The collar draws a robot's wrist module onto the arm. Users turn it, so it must start by hand, finish with a common tool, stay on the module when undone, and not work loose.

Datum: the arm-side stud's face, z toward the module.
- Stud: M72 × 1.5 outside, z -6.5 to 0.
- Module's sleeve: shoulder Ø69.5 with a washer on it, top at z 5.5; Ø66 beyond. An O-ring of 1.5 mm cord sits at z 7 in a groove with a Ø63.9 floor. A groove with a Ø62 floor, 3.8 mm wide, runs all round at z 11.3, free for your use.

It must press with at least 9.5 kN at a friction of 0.15, on thread and washer. At 0.1 the same torque gives 14 kN. Dust and damp cloths must not get in. 150 a year.

To press with 9.5 kN at a friction of 0.15 the collar needs about 110 Nm, more than a hand gives. So it is knurled for running on, and has two Ø6 holes, 3 mm deep and 90° apart, for a pin spanner.

It is turned from 6061-T6 and anodised, Ø78 by 22 mm. The thinnest ring, outside the Ø72.6 relief, has 639 mm², so 14 kN pulls it with 22 MPa. The thread runs 2 mm past the stud's face. A lip 9.5 mm long, bored Ø66.3, presses the washer and closes on the O-ring.

One M5 thread goes through the lip at z 11.3. A set screw with a 3.5 mm dog point runs there in the sleeve's groove, with 0.15 mm to each side. Eased, it keeps the collar captive and lifts the module off as the collar is undone. Tightened, it clamps at any angle, so no hole has to line up.

The model, in build123d:

```python
"""Coupling collar. The stud's face, from which the brief measures, lies at z = 121 here; +z runs toward the module."""

import math
from collections import namedtuple
from build123d import *

LEAD_IN = 0.4


def circle(pcd, angles):
    return [(pcd / 2 * math.cos(math.radians(a)), pcd / 2 * math.sin(math.radians(a))) for a in angles]


def spaced(count, first):
    return [first + k * 360 / count for k in range(count)]


LINK_D = 66
LINK_ANGLES = spaced(6, 30)
COUPLING_FACE = 121
COLLAR_D, COLLAR_Z, COLLAR_LIP, COLLAR_BORE = 78, (114, 136), 9.5, LINK_D + 0.3
COLLAR_THREAD = (72, 1.5)
SPANNER_ANGLES, SPANNER_HOLE = (45, 135), (6, 3)    # for a DIN 1810 B pin spanner: diameter, depth
LOCK_ANGLE, LOCK_Z, LOCK_SCREW = 270, 132.3, (5, 8)   # the set screw in the collar's lip
Via = namedtuple("Via", "r z")     # a point through which an arc runs between its neighbours


def broken(points):
    """A profile of (r, z) points; a third number chamfers that corner."""
    out = []
    for k, p in enumerate(points):
        if len(p) == 2:
            out.append(p)
            continue
        for q in (points[k - 1], points[(k + 1) % len(points)]):
            f = p[2] / math.dist(p[:2], q[:2])
            out.append((p[0] + (q[0] - p[0]) * f, p[1] + (q[1] - p[1]) * f))
    return out


def half_section(points):
    points = broken(points)
    ring = [(Vector(p[0], 0, p[1]), isinstance(p, Via)) for p in points + points[:1]]
    edges = []
    for k, ((a, a_via), (b, b_via)) in enumerate(zip(ring, ring[1:])):
        if b_via:
            edges.append(Edge.make_three_point_arc(a, b, ring[k + 2][0]))
        elif not a_via:
            edges.append(Edge.make_line(a, b))
    return Face(Wire(edges))


def radial(z, d, angles=LINK_ANGLES):
    """Places round the collar, each looking outward."""
    return [Plane((x, y, z), z_dir=(x, y, 0)).location for x, y in circle(d, angles)]


class Drilled(BasePartObject):
    """A hole from the current place along -z, as steps of (diameter, depth), that ends in a drill's point unless flat."""

    def __init__(self, *steps, flat=False, above=0.0, mode=Mode.SUBTRACT):
        points, top = [(0, above)], above
        for d, depth in steps:
            points += [(d / 2, top), (d / 2, -depth)]
            top = -depth
        points.append((0, top - (0 if flat else 0.3 * steps[-1][0])))
        super().__init__(Solid.revolve(half_section(points), 360, Axis.Z), mode=mode)


LIP_Z = COLLAR_Z[1] - COLLAR_LIP
SPANNER_Z = COLLAR_Z[1] - COLLAR_LIP / 2


def collar_profile():
    """Its outside is knurled. Its lip wedges the sleeve's slots onto the stud's teeth. With MoS2 paste on thread and washer, and drawn to 110 N m against
    J4's brake, it presses with 9.5 to 14 kN (friction 0.15 to 0.1). The teeth then stay home to 140 N m of bending at least; a brake stop under full load asks 120.
    The lock screw's point runs in the sleeve's groove, so the sleeve seats only as the collar is screwed home, and lifts off as it is undone."""
    thread = COLLAR_THREAD[0] / 2
    return [(thread, COLLAR_Z[0], LEAD_IN), (COLLAR_D / 2, COLLAR_Z[0], 0.5), (COLLAR_D / 2, COLLAR_Z[1], 0.5), (COLLAR_BORE / 2, COLLAR_Z[1], LEAD_IN), (COLLAR_BORE / 2, LIP_Z, LEAD_IN),
            (thread + 0.3, LIP_Z), (thread + 0.3, COUPLING_FACE + 2), (thread, COUPLING_FACE + 2)]


with BuildPart() as part:
    revolve(half_section(collar_profile()), Axis.Z)
    with Locations(*radial(SPANNER_Z, COLLAR_D, SPANNER_ANGLES)):
        Drilled(SPANNER_HOLE)
    with Locations(*radial(LOCK_Z, COLLAR_D, [LOCK_ANGLE])):
        Drilled((LOCK_SCREW[0], (COLLAR_D - COLLAR_BORE) / 2 + 1), flat=True)

result = part.part
```
